Each side of our spraying drone has an open bay for a tank, and I need the lining that also carries the lifting handle. Two linings face each other and meet at y = 0.

Datum: centre of the frame, midway between its decks.
- Decks: inner faces at z = ±30, 1.9 thick. Slots 16.4 × 2.2 centred at (92.95, 38), long in y, and (120, 76.05), long in x. The decks support the lining out to x = 140.
- Tank: inner face at x = 103, end face at y = 71. A foam pad on the lining needs about 4 mm there.
- Handle: axis at x = 260, z = 0, ends at y = 75.1, M5 screw.
- A stiffening plate lies on the outside, with an M4 screw at x = 165. A tank stop takes another at x = 213. Both are at z = 0.

Lifting the full machine puts 110 N on each handle end. Outdoors, with fertiliser mist. 2,000 a year.

The lining has to turn a corner round the tank and reach 120 mm past the decks, so I bend it from one sheet. 5052-H32 takes the 2 mm inside radius and stands the mist once anodised.

At 1.9 mm it fits the deck slots. Tabs 16 mm long enter both decks and end flush with their outer faces. The leg's inner face is at y = 75.1, which leaves 4.1 mm for the pad.

At the decks' edge the handle load gives 110 × 120 = 13.2 N m. The leg is 60 mm high there, so its section modulus is 1,140 mm³ and the stress 12 MPa. Beyond x = 172 the moment falls, and I taper the leg to a rounded tip 20 mm high.

The shape is symmetric about z = 0. Turned over, the same piece makes the facing half, so one blank and one bend serve all four places. Each stops 0.4 mm short of the middle, so the two never fight for room.

The part in build123d (millimetres):

```python
"""Bay wall. Half of a tank bay's lining; turned over, it is the other half."""

import math
from build123d import *

SUB = Mode.SUBTRACT
ON_FLOOR = (Align.CENTER, Align.CENTER, Align.MIN)


def tand(a):
    return math.tan(math.radians(a))


def outline(corners, inset=0.0, least=0.4):
    """A face in XY from corners (x, y, radius), anticlockwise, drawn in by inset."""
    points, ends = [Vector(c[0], c[1]) for c in corners], []
    for k, p in enumerate(points):
        u, v = (p - points[k - 1]).normalized(), (points[(k + 1) % len(points)] - p).normalized()
        turn = math.atan2(u.cross(v).Z, u.dot(v))
        inward = (Vector(-u.Y, u.X) + Vector(-v.Y, v.X)).normalized()
        p, side = p + inward * (inset / math.cos(turn / 2)), math.copysign(1, turn)
        r = max(corners[k][2] - side * inset, least) if len(corners[k]) > 2 and corners[k][2] else 0
        reach = r * abs(math.tan(turn / 2))
        ends.append((p - u * reach, p + inward * (side * r * (1 / math.cos(turn / 2) - 1)), p + v * reach))
    edges = []
    for k, (a, middle, b) in enumerate(ends):
        if (a - b).length > 1e-6:
            edges.append(Edge.make_three_point_arc(a, middle, b))
        if (b - (c := ends[(k + 1) % len(ends)][0])).length > 1e-6:
            edges.append(Edge.make_line(b, c))
    return Face(Wire(edges))


def box(x0, x1, y0, y1, r=0):
    return [(x0, y0, r), (x1, y0, r), (x1, y1, r), (x0, y1, r)]


def mirrored_y(upper):
    return [*upper, *[(c[0], -c[1], *c[2:]) for c in reversed(upper)]]


def drafted(corners, z0, z1, draft=0.0, inset=0.0, mode=Mode.ADD, on=Plane.XY):
    """An outline raised from z0 to z1, leaning in by the draft angle."""
    first = on.offset(z0) * outline(corners, inset)
    if draft:
        return loft([first, on.offset(z1) * outline(corners, inset + abs(z1 - z0) * tand(draft))], ruled=True, mode=mode)
    return extrude(first, z1 - z0, dir=on.z_dir, mode=mode)


def post(spots, d, z0, z1, draft=0.0, mode=Mode.ADD, on=Plane.XY):
    """Round bosses or holes, d across at z0, narrowing toward z1 by the draft angle."""
    way, high = on.z_dir * math.copysign(1, z1 - z0), abs(z1 - z0)
    with Locations(*[Plane(on.from_local_coords((x, y, z0)), z_dir=way) for x, y in spots]):
        if draft:
            Cone(d / 2, d / 2 - high * tand(draft), high, align=ON_FLOOR, mode=mode)
        else:
            Cylinder(d / 2, high, align=ON_FLOOR, mode=mode)


ALONG_Y = Plane((0, 0, 0), x_dir=(1, 0, 0), z_dir=(0, -1, 0))  # sketches in (x, z), raised along -y
DECK_GAP, DECK_T = 30, 1.9  # half the room between the decks
DECK_Z = DECK_GAP + DECK_T
BAY_WALL_X, BAY_WALL_Y, BAY_BEND = 92, 77, 2  # outer faces of the bay wall
BAY_TAB, BAY_BACK_TABS, BAY_LEG_TAB, BAY_SEAM = 16, 38, 120, 0.4
HANDLE_X = 260
HANDLE_NOSE = 11
HANDLE_SHOULDER = 172
HANDLE_TIE = 165
TANK_STOP_X = 213


def bay_leg_outline(start):
    """A leg of the bay wall in (x, z), from x = start to the handle."""
    a, b, tip = BAY_LEG_TAB - BAY_TAB / 2, BAY_LEG_TAB + BAY_TAB / 2, HANDLE_X + HANDLE_NOSE
    return mirrored_y([(tip, 10, 9), (HANDLE_SHOULDER, DECK_GAP, 20), (b, DECK_GAP), (b, DECK_Z), (a, DECK_Z), (a, DECK_GAP), (start, DECK_GAP)])


inner, far = BAY_WALL_X + DECK_T, HANDLE_X + 30
plan = [(BAY_WALL_X, BAY_SEAM), (inner, BAY_SEAM), (inner, BAY_WALL_Y - DECK_T, BAY_BEND), (far, BAY_WALL_Y - DECK_T), (far, BAY_WALL_Y), (BAY_WALL_X, BAY_WALL_Y, BAY_BEND + DECK_T)]
with BuildPart() as wall:
    drafted(plan, -DECK_Z, DECK_Z)
    drafted(bay_leg_outline(BAY_WALL_X), -BAY_WALL_Y, 0, mode=Mode.INTERSECT, on=ALONG_Y)
    drafted(box(BAY_WALL_X, inner, BAY_BACK_TABS - BAY_TAB / 2, BAY_BACK_TABS + BAY_TAB / 2), -DECK_Z, DECK_Z)
    post([(HANDLE_X, 0)], 5.5, -BAY_WALL_Y, 0, mode=SUB, on=ALONG_Y)
    post([(HANDLE_TIE, 0), (TANK_STOP_X, 0)], 4.5, -BAY_WALL_Y, 0, mode=SUB, on=ALONG_Y)

result = wall.part
```
